This part roofs the electronics of a folding GPS quadcopter and lets a finger work its power switch. Coordinates: x right, y to the nose, z up from the floor, mm.
- Deck below: meets at z=30; half-width 30.9 at y=29, 22 at y=19, 16 at y=−54. Screws of 1.7 come up at (±13,74.6), (±23.8,54.5), (±4.6,−48); their joints lie at z=36.4.
- Front arms: 10.5 wide roots, tops at z=36.2, turn about (±23.5,36) from 28° ahead of abeam to 84° behind. Their bearings, 9.8 across, rise round the pivots to z=41.1, and the motor wires come out on top.
- Power switch: top z=39 at (0,6.8), stroke 0.25.
- Removable sensor head: level seat z=48.3 around (0,32.4). Its hooks at x=±6, 3.6 wide, catch 8 below the seat; its socket, 8.4 × 2.6, sits at y=24.8.
- Satellite antenna: top z=43 at (0,−32.5), must receive through the roof.
- Tail windows: 5.2 wide at x=±11.4, up to z=36. A wall on the deck, as high, fills the space between them.
- Outdoors, dry, 0–40 °C. 100,000 a year.

The antenna rules out metal, so the shell is ABS, injection moulded with 1.2 mm walls. The roof crowns at z = 48 and dips to about 46 over the antenna, still clear of it.

The arm slots and the tail opening run down to the rim. The mould's core can then close them off without side movement. The slots end at z = 36.4, 0.2 mm over the arm roots.

A separate power button would add a piece and a step. The key is instead a 7.8 mm disc cut free in the roof by a 0.7 mm slit, on a neck 3.4 mm wide. The wall is thinned to 0.9 mm where it bends. A stem ends 0.3 mm above the switch, so a press of 0.3 + 0.25 = 0.55 mm works it.

The sensor head gets a flat seat. Collars under it guide the socket and hooks, and the hook collars end 8 mm below the seat, where the barbs catch. Six 3.7 mm bosses take the screws from below, so the roof shows none.

The model, in build123d:

```python
"""Top shell."""

from functools import cache
from math import copysign, radians, tan
from typing import NamedTuple
from build123d import *

WALL = 1.2
DRAFT, RIB_DRAFT = 1.5, 0.7
BOSS_D = 3.7
PILOT_D = 1.3
DECK_Z = 30.0
ROOF_Z = 48.0
RIM = [(0, 80.3, 150), (16.5, 79.6, 3), (27.9, 69.8, 4), (30.9, 29.2, 2.5), (22.1, 18.8, 1.5), (21.3, -10, 300), (16, -54.4, 2.5), (0, -55.2, 90)]
TAIL_Y = RIM[-2][1]
TAIL = [(34.4, (17.6, -55.4, 4), -56.2), (44, (17.5, -48.6, 8), -50.8), (49, (17.8, -42, 12), -43.6)]  # the sloping tail: z, corner, y in the middle
ROOF = [(82, 16.3, 44.1, 21), (62, 15.8, 47, 20), (42, 15.4, 48, 20), (22, 15.2, 48, 22), (2, 14.9, 48, 27), (-18, 14.4, 48, 30), (-38, 13.3, 47.7, 31), (-58, 12, 46.8, 31)]  # y, half the strip, crown z, slope of the facets
CROWN, CREASE_R, EAVE_R = 1.0, 3.0, 0.9
SCOOP = [(44, [(12.4, -4, 0), (9.8, -40, 3.5)]), (48.4, [(16.6, -4, 0), (14.2, -48, 7)])]  # z, outline
SCOOP_START, SCOOP_SLOPE, SCOOP_BOW = -10, 4.6, 104
KEY_Y, KEY_D, KEY_NECK, KEY_ROOT = 4.5, 7.8, 3.4, -1.4
KEY_SLIT = 0.7
STEM_Y, STEM_D, KEY_GAP, KEY_HINGE = 6.8, 2.0, 0.3, 0.9  # the stem, its gap over the switch, the wall at the key's neck
SHELL_SCREWS, SHELL_JOINT = [(13, 74.6), (23.8, 54.5), (4.6, -48)], 36.4
LAMP_X = 11.4
LAMP_W = 5.2
LAMP_TOP = 36.0
ROOT_W = 10.5
ROOT_H = 6.0
OFFSET = 3.0
BEAM_TOP = 8.0
PLAY = 0.2


class Arm(NamedTuple):
    name: str
    pivot: tuple  # under the root
    heading: float
    hand: int  # 1 as drawn, -1 mirrored; also the way its rotor turns
    length: float
    fold: float
    low_step: float
    leg: bool
    rotor: float  # where the first blade screw stands
    blades: tuple  # where the two blades point

    def at(self, x=0.0, y=0.0, z=0.0, turn=0.0):
        return Pos(*self.pivot) * Rot(0, 0, self.heading) * Pos(x, self.hand * y, z) * Rot(0, 0, self.hand * turn)

    def motor(self):
        return self.at(self.length, OFFSET, BEAM_TOP)

    def bell(self):
        return Pos(self.motor().position) * Rot(0, 0, self.rotor)

    def hinge(self, k):
        return (self.bell() * Rot(0, 0, 180 * k) * Pos(BLADE_R, 0, HUB_Z)).position


FRONT_X, FRONT_Y, FRONT_Z, FRONT_ANGLE, FRONT_ARM = 23.5, 36.0, DECK_Z + PLAY, 28, (80, 112, 22.5, True)
FRONT_RIGHT = Arm("front right", (FRONT_X, FRONT_Y, FRONT_Z), FRONT_ANGLE, 1, *FRONT_ARM, 79, (63, 8))
FRONT_LEFT = Arm("front left", (-FRONT_X, FRONT_Y, FRONT_Z), 180 - FRONT_ANGLE, -1, *FRONT_ARM, -10, (37, 61))
FRONT = [FRONT_RIGHT, FRONT_LEFT]
BLADE_R = 4.8
HUB_Z = 9.8
HEAD_AT = (0, 32.4, ROOF_Z + 0.3)
HEAD_W = 24.8
HEAD_L = 26.0
HOOK_X = 6.0
HOOK_W = 3.6
HOOK_T = 1.0
HOOK_L = 8.0
BARB = 0.4
HEADER_Y = -7.6
SOCKET = (8.4, 2.6, 5.0)
MAIN_BOARD = (30.0, 72.0, 1.0)
MAIN_AT = (0, 11, 33)
MAIN_TOP = MAIN_AT[2] + MAIN_BOARD[2]
SWITCH_H = 5.0


def lean(height, draft=DRAFT):
    return abs(height) * tan(radians(draft))


def pairs(*places):
    """Each place with its mirror image."""
    return [(side * x, *rest) for x, *rest in places for side in (1, -1)]


def whole(half):
    """A symmetric outline from its right half."""
    return half + [(-x, y, r) for x, y, r in reversed(half) if x]


def outline(corners, inset=0.0):
    """A sketch through corners (x, y, radius), listed clockwise, and drawn in by inset."""
    points, moved = [Vector(x, y) for x, y, _ in corners], []
    for k, (point, (_, _, radius)) in enumerate(zip(points, corners)):
        before, after = (point - points[k - 1]).normalized(), (points[(k + 1) % len(points)] - point).normalized()
        inward = Vector(before.Y + after.Y, -before.X - after.X) / (1 + before.dot(after))
        moved.append((point + inward * inset, radius and max(radius + copysign(1, before.cross(after).Z) * inset, 0.5)))
    with BuildSketch() as sketch:
        Polygon(*[point for point, _ in reversed(moved)], align=None)
        for point, radius in moved:
            if radius:
                fillet(sketch.vertices().sort_by_distance(point)[0], radius)
    return sketch.sketch


def stack(*levels):
    """A solid with straight flanks through sketches, each given as (z, sketch)."""
    with BuildPart() as solid:
        loft([Pos(0, 0, z) * sketch.face() for z, sketch in levels], ruled=True)
    return solid.part


def turned(*profile):
    """A solid about z from the points (radius, z) of its flank."""
    with BuildPart() as solid:
        with BuildSketch(Plane.XZ):
            Polygon((0, profile[0][1]), *profile, (0, profile[-1][1]), align=None)
        revolve(axis=Axis.Z)
    return solid.part


def rib(width, length, root, tip, radius=0.0, draft=RIB_DRAFT):
    """A drafted block along z, width by length at its tip."""
    grown = lean(tip - root, draft)
    corners = whole([(width / 2, length / 2, radius), (width / 2, -length / 2, radius)])
    return stack((root, outline(corners, -grown)), (tip, outline(corners)))


def post(diameter, root, tip, draft=RIB_DRAFT):
    return turned((diameter / 2 + lean(tip - root, draft), root), (diameter / 2, tip))


def pilot(mouth, floor):
    """The cored hole for a tapping screw, with its lead-in."""
    taper = lean((floor - mouth) / 2, RIB_DRAFT)
    return turned((PILOT_D / 2 + 0.25, mouth), (PILOT_D / 2 + taper, mouth + copysign(0.25, floor - mouth)), (PILOT_D / 2 - taper, floor))


def place_of(location):
    return tuple(location.position)


def rim(inset=0.0):
    return outline(whole(RIM), inset)


@cache
def shell_form(inset=0.0):
    """The top shell's skin, or what lies inset under it."""
    with BuildPart() as roof:
        for y, strip, crown, slope in ROOF:
            with BuildSketch(Plane.XZ.offset(-y)) as section:
                edge = crown - CROWN - inset
                strip -= inset / 4
                eave = edge - (34 - strip) * tan(radians(slope))
                with BuildLine():
                    Polyline((-strip, edge), (-34, eave), (-34, 25), (34, 25), (34, eave), (strip, edge))
                    ThreePointArc((strip, edge), (0, edge + CROWN), (-strip, edge))
                make_face()
                fillet(section.vertices().group_by(Axis.Y)[-1], CREASE_R)
        loft()
    with BuildPart() as scoop:
        add(stack(*[(z - inset, outline(whole(half), -inset / 3)) for z, half in SCOOP]))
        with Locations(Pos(0, SCOOP_START, ROOF_Z - inset) * Rot(90 + SCOOP_SLOPE, 0, 0) * Pos(0, -SCOOP_BOW, 0)):
            Cylinder(SCOOP_BOW, 120, mode=Mode.SUBTRACT)
    levels = [(DECK_Z - 1, *TAIL[0][1:])] + [(z - inset / 2, *rest) for z, *rest in TAIL]
    tail = stack(*[(z, outline(whole([(40, 90, 0), (40, 5, 0), (23.5, -6, 0), corner, (0, middle, 40)]), inset)) for z, corner, middle in levels])
    with BuildPart() as form:
        add(stack((DECK_Z, rim(inset)), (ROOF_Z + 1, rim(inset + lean(ROOF_Z + 1 - DECK_Z)))))
        add(roof.part, mode=Mode.INTERSECT)
        if not inset:
            walls = form.faces().filter_by(lambda face: 0 < face.normal_at().Z < 0.1)
            fillet([edge for edge in walls.edges() if min(v.Z for v in edge.vertices()) > DECK_Z + 1], EAVE_R)
        add(tail, mode=Mode.INTERSECT)
        add(scoop.part, mode=Mode.SUBTRACT)
    return form.part


def swing(arm, bottom, top):
    """The slot in which an arm's root swings, between two levels; it widens toward top, here the lower one."""
    outer, inner, folded = OFFSET + ROOT_W / 2 + PLAY, OFFSET - ROOT_W / 2 - PLAY, Rot(0, 0, -arm.fold)
    points = [Vector(4, outer), Vector(22, outer), Vector(34, 0).rotate(Axis.Z, -arm.fold / 2), (folded * Pos(22, inner)).position, (folded * Pos(4, inner)).position]
    corners = [(*place_of(arm.at(p.X, p.Y))[:2], 0) for p in points][::arm.hand]
    return stack((bottom, outline(corners)), (top, outline(corners, -lean(top - bottom))))


@cache
def top_shell_openings():
    with BuildPart() as openings:
        for arm in FRONT:
            add(swing(arm, FRONT_Z + ROOT_H + PLAY, DECK_Z - 1))
        with Locations((0, TAIL_Y)):  # tail lamps
            add(rib(2 * LAMP_X + LAMP_W + 0.3, 5, DECK_Z - 1, LAMP_TOP + 0.1))
        with BuildSketch(Plane.XY.offset(ROOF_Z - 2)):  # the slit that frees the power key
            for grown, mode in ((2 * KEY_SLIT, Mode.ADD), (0, Mode.SUBTRACT)):
                with BuildSketch(mode=mode):
                    with Locations((0, KEY_Y)):
                        Circle((KEY_D + grown) / 2)
                    with Locations((0, KEY_ROOT)):
                        Rectangle(KEY_NECK + grown, KEY_Y - KEY_ROOT, align=(Align.CENTER, Align.MIN))
        extrude(amount=3)
        with Locations(HEAD_AT):
            with Locations((0, HEADER_Y)):
                add(rib(SOCKET[0] + 0.2, SOCKET[1] + 0.2, -SOCKET[2] - 1, 1))
            with Locations(*pairs((HOOK_X - BARB, 0))):
                add(rib(HOOK_T + 2 * BARB + 0.1, HOOK_W + 0.4, -HOOK_L - 1, 1))
    return openings.part


with BuildPart() as inside:
    with Locations(*pairs(*SHELL_SCREWS)):
        add(post(BOSS_D, ROOF_Z, SHELL_JOINT))
    with Locations((0, STEM_Y)):  # reaches from the key to its switch
        add(post(STEM_D, ROOF_Z, MAIN_TOP + SWITCH_H + KEY_GAP))
    with Locations(HEAD_AT[:2]):  # collars for the head's socket and hooks
        with Locations((0, HEADER_Y)):
            add(rib(SOCKET[0] + 2 * WALL, SOCKET[1] + 2 * WALL, ROOF_Z, HEAD_AT[2] - SOCKET[2], 0.8))
        with Locations(*pairs((HOOK_X - BARB, 0))):
            add(rib(HOOK_T + 2 * BARB + 2 * WALL, HOOK_W + 2 * WALL, ROOF_Z, HEAD_AT[2] - HOOK_L, 0.8))
    add(shell_form(WALL / 2), mode=Mode.INTERSECT)
with BuildPart() as shell:
    add(shell_form())
    with Locations(HEAD_AT[:2]):  # the head's flat seat
        add(rib(HEAD_W - 5, HEAD_L - 5, ROOF_Z - WALL, HEAD_AT[2], 4))
    add(shell_form(WALL), mode=Mode.SUBTRACT)
    with Locations((0, KEY_ROOT - 0.3)):  # thins the wall where the key bends
        add(rib(KEY_D, 5, ROOF_Z - 2, ROOF_Z - KEY_HINGE, 1), mode=Mode.SUBTRACT)
    add(inside.part)
    for (x, y), depth in zip(SHELL_SCREWS, (6.5, 5.6, 7.5)):
        with Locations(*pairs((x, y))):
            add(pilot(SHELL_JOINT, SHELL_JOINT + depth), mode=Mode.SUBTRACT)
    add(top_shell_openings(), mode=Mode.SUBTRACT)
    with BuildSketch(Plane((0, KEY_Y, ROOF_Z - 0.25))):  # the key's finger mark
        Circle(2.6)
        Circle(2.1, mode=Mode.SUBTRACT)
        with Locations((0, -2.4)):
            Rectangle(2.6, 2, mode=Mode.SUBTRACT)
        with Locations((0, -1.3)):
            Rectangle(0.5, 2.8)
    extrude(amount=1, mode=Mode.SUBTRACT)

result = shell.part
```
